Four equal blocks of buoyancy trim a flooded pool robot so that it barely sinks. Each lies in a pocket 37.5 mm deep between chassis and side cover, two on each side of the robot, before and behind its middle. Positions are (along, up) from the floor under the robot's centre.

- Lift: at least 1.5 N each, lasting, at 5 m of depth.
- Keep clear of a 24 mm radius roller at (72, 122), a track of 42 mm radius round (0, 145), and the track's lower part, which reaches 101 up.
- The cover's flank runs through (172, 129), (127, 156) and (74, 293) at half depth, and leans in 10° outward.
- Above a ledge that rises from (50, 208) to (106, 224), the cover steps in and leaves only 18.5 mm of depth. A snap tongue of the cover reaches 42 along at 199 up.
- A 10 mm peg at (128, 125) reaches 23 mm in from the cover. A 14 mm boss at (98, 192) reaches 17.5 mm in from the chassis, where a thinner peg of the cover enters it.
- In one pocket a 15 mm cable crosses at (75, 178), with a grommet reaching 5 mm in from the cover, 28 mm wide at the cover and 24 mm at its end.
- One shape for all four places. 24,000 a year.

Lift is volume, so the block fills what roller, track, flank, ledge and tongue leave free: an L-shaped outline, 37.5 mm thick. That is about 0.19 litre, or 1.9 N less the foam's small weight. Closed-cell foam, expanded in a shut mould, keeps water out and takes this outline without cutting.

The same block has to serve left and right, front and rear. I make it symmetrical about its mid thickness, so turning it over gives the opposite hand. The mould parts there too, and the sides taper 1.5° toward both faces.

The hole for the 10 mm peg is 9 mm at its waist, so the foam grips and needs no fastener. The hole for the boss is 14 mm. The cable hole is 20 mm at the waist and opens to 30 mm at both faces, which clears the grommet whichever way the block lies. Three of the four blocks don't need that hole, but it costs little lift.

The part in CadQuery (millimetres):

```python
"""Body float, seen from the side: x runs along the robot and y up, from the floor under its centre.
z = 0 is the block's mid thickness."""

import math
import cadquery as cq

DRAFT = 1.0
WALL = 3.0
PANEL_PEGS = [(-98, 192), (98, 192)]
PEG_D = 9
CABLE_X = -75
CABLE_Z = 178
COUPLER_D = 19
PANEL_BACK = 195.5
PANEL_FACE = 236
FLOAT_PEG = (128, 125)
FLOAT_OUTLINE = [(98, 109, 4), (181, 109, 3), (166, 125, 20), (121, 152, 10), (106, 205, 5), (50, 202, 5), (50, 148, 5), (98, 148, 20)]


def lean(height, degrees=DRAFT):
    return abs(height) * math.tan(math.radians(degrees))


def outline(points, z=0.0, grow=0.0):
    """The wire within corners (x, y, radius), offset outward by grow."""
    spots, corners = [cq.Vector(x, y) for x, y, _ in points], []
    for k, point in enumerate(points):
        a = (spots[k] - spots[k - 1]).normalized()
        b = (spots[(k + 1) % len(spots)] - spots[k]).normalized()
        turn = math.atan2(a.cross(b).z, a.dot(b))
        tip = spots[k] + cq.Vector(a.y + b.y, -a.x - b.x) * (grow / (1 + a.dot(b)))
        radius = point[2] + grow * math.copysign(1, turn)
        reach = radius * math.tan(abs(turn) / 2)
        corners.append((tip - a * reach, tip + b * reach))
    first = corners[0][1]
    path = cq.Workplane("XY").workplane(offset=z).moveTo(first.x, first.y)
    for start, end in corners[1:] + corners[:1]:
        path = path.lineTo(start.x, start.y).tangentArcPoint((end.x, end.y), relative=False)
    return path.close().val()


def drafted(points, height, draft=DRAFT):
    """An outline drawn up from z = 0, narrowing by its draft."""
    wires = [outline(points), outline(points, height, -lean(height, draft))]
    return cq.Workplane(obj=cq.Solid.makeLoft(wires, True))


def flared(d, height, spot, draft=DRAFT):
    """A round of d at z = 0 that widens upward."""
    return cq.Workplane(obj=cq.Solid.makeCone(d / 2, d / 2 + lean(height, draft), height, cq.Vector(*spot, 0)))


BODY_FLOAT_T = PANEL_FACE - WALL - PANEL_BACK


def make_body_float():  # four of them trim the flooded robot to sink with about 3 N
    end = BODY_FLOAT_T / 2
    return (
        drafted(FLOAT_OUTLINE, end, 1.5)
        .cut(flared(9, end, FLOAT_PEG))
        .cut(flared(PEG_D + 5, end, PANEL_PEGS[1]))
        .cut(flared(COUPLER_D + 1, end, (-CABLE_X, CABLE_Z), 15))
        .mirror("XY", union=True)
    )


result = make_body_float()
```
